Each outer wing panel of a drone slides a dowel into a carbon tube in the centre wing, and one M3 x 10 button-head screw from above locks it. Your part gives that screw a seat, since the tube's 1 mm wall can't.

Datum: the tube's axis, with the screw's axis crossing it at right angles. The tube is 10 mm outside and has a 3.4 mm hole in its top. The dowel inside is 7.9 mm with an M3 thread right through. The skins' inner faces lie 10.8 above and 11.1 below the axis; going aft the upper falls about 1 in 10 and the lower rises 1 in 17. The upper skin has an 8 mm hole over the screw. Along the tube you have 8.5 mm outboard of the screw and 23 inboard. The pull on a panel in handling is about 30 N. Two an aircraft, 240 a year, outdoors.

The 30 N pull is small; the screw's own tension loads the block more. At 0.15 N m that is about 0.15 / (0.2 x 0.003) = 250 N, or 15 MPa on the 16 mm² under the head, which printed ASA bears. At 1 N m, usual for an M3 in metal, it would be about 100 MPa and crush the seat, so the screw is tightened to 0.15 N m and no more. ASA creeps and lets the tension fade, and only this screw keeps the panel from sliding off. So each time a panel goes on, the dowel's thread gets a drop of low-strength thread locker, kept off the ASA, which it can crack.

The block is bonded round the tube through a 10.3 mm bore, which spreads the screw's force over the carbon.

The seat is 7 mm above the tube's axis, 1.85 mm over the bore. From there a 10 mm screw reaches 3 mm below the axis, which fills nearly all of the dowel's thread and stops short of the tube's lower wall. The 1.65 mm head ends below the skin, in a 6.5 mm counterbore that a key reaches through the skin's hole.

The block is 14 mm long on the tube, 7 either side of the screw, which suits the tight outboard side. Across the tube it is 18 mm, almost 4 mm of wall beside the bore. Top and bottom follow the skins' slopes with a little clearance. It prints on its side, so the layers run round the tube.

The model, in FreeCAD:

```python
"""Lock block. Bonded round the rear spar, the brief's carbon tube, it seats the screw that locks the panel's dowel in that spar.

In the wing's axes, x aft from the trailing edge and z up: the tube's axis runs along y at x = -105, z = 5, and the screw's axis crosses it at y = 0."""

import math
import FreeCAD as App
import Part
from FreeCAD import Vector

UPPER, LOWER = 1, -1
ROOT_CHORD = 295
FOIL = 0.11
CAMBER = 0.018
EDGE = 0.9
SKIN = 0.9
RIM = 0.2
RIB_BOND = 0.1
REAR_SPAR_X = -105
REAR_SPAR_Z = 5
REAR_SPAR_D = 10
LOCK_SEAT = 12
LOCK_W = 14


def steps(first, last, count):
    return [first + (last - first) * k / count for k in range(count + 1)]


def foil(lead, chord, ratio, camber, face, inset=0, end=1, ease=0):
    """Points on one face of a NACA four-digit section from its nose aft. Behind the nose the inset grows by ease."""
    def height(u):
        thick = 1.4845 * u**0.5 - 0.63 * u - 1.758 * u**2 + 1.4215 * u**3 - 0.518 * u**4
        return chord * (face * ratio * thick + 4 * camber * u * (1 - u)) + face * EDGE * u

    points = [Vector(lead + inset, 0, 0)]
    for a in steps(0, math.pi / 2, 16)[1:]:
        u = end * (1 - math.cos(a))
        dx, dz = chord * 1e-5, height(u + 1e-5) - height(u)
        shift = face * (inset + ease * min(u / 0.15, 1) ** 4) / math.hypot(dx, dz)
        points.append(Vector(lead + chord * u + dz * shift, 0, height(u) - dx * shift))
    return points


def closed(points):
    """A spline through the points, closed by a straight line."""
    curve = Part.BSplineCurve()
    curve.interpolate(Points=points, Parameters=[float(k) for k in range(len(points))])
    return Part.Wire([curve.toShape(), Part.makeLine(points[-1], points[0])])


def full_foil(*shape, **more):
    return closed(foil(*shape, UPPER, **more)[:0:-1] + foil(*shape, LOWER, **more))


def wing_shape(chord=ROOT_CHORD):
    return -chord, chord, FOIL, CAMBER


def rod(start, way, d, length):
    return Part.makeCylinder(d / 2, length, Vector(*start), Vector(*way))


def rib_outline(chord, tail=-30, margin=0, ease=0.24):
    return Part.Face(full_foil(*wing_shape(chord), inset=SKIN + RIM + RIB_BOND + margin, end=1 + tail / chord, ease=ease))


outline = rib_outline(ROOT_CHORD, margin=0.2)
rib = outline.extrude(Vector(0, LOCK_W / 2, 0)).fuse(outline.extrude(Vector(0, -LOCK_W / 2, 0)))
block = rib.common(Part.makeBox(18, 40, 50, Vector(REAR_SPAR_X - 9, -20, -20)))

part = block.cut([
    rod((REAR_SPAR_X, -20, REAR_SPAR_Z), (0, 1, 0), REAR_SPAR_D + 0.3, 40),
    rod((REAR_SPAR_X, 0, REAR_SPAR_Z), (0, 0, 1), 3.4, 20),
    rod((REAR_SPAR_X, 0, LOCK_SEAT), (0, 0, 1), 6.5, 10),
])

result = part.removeSplitter()
Part.show(result)
```
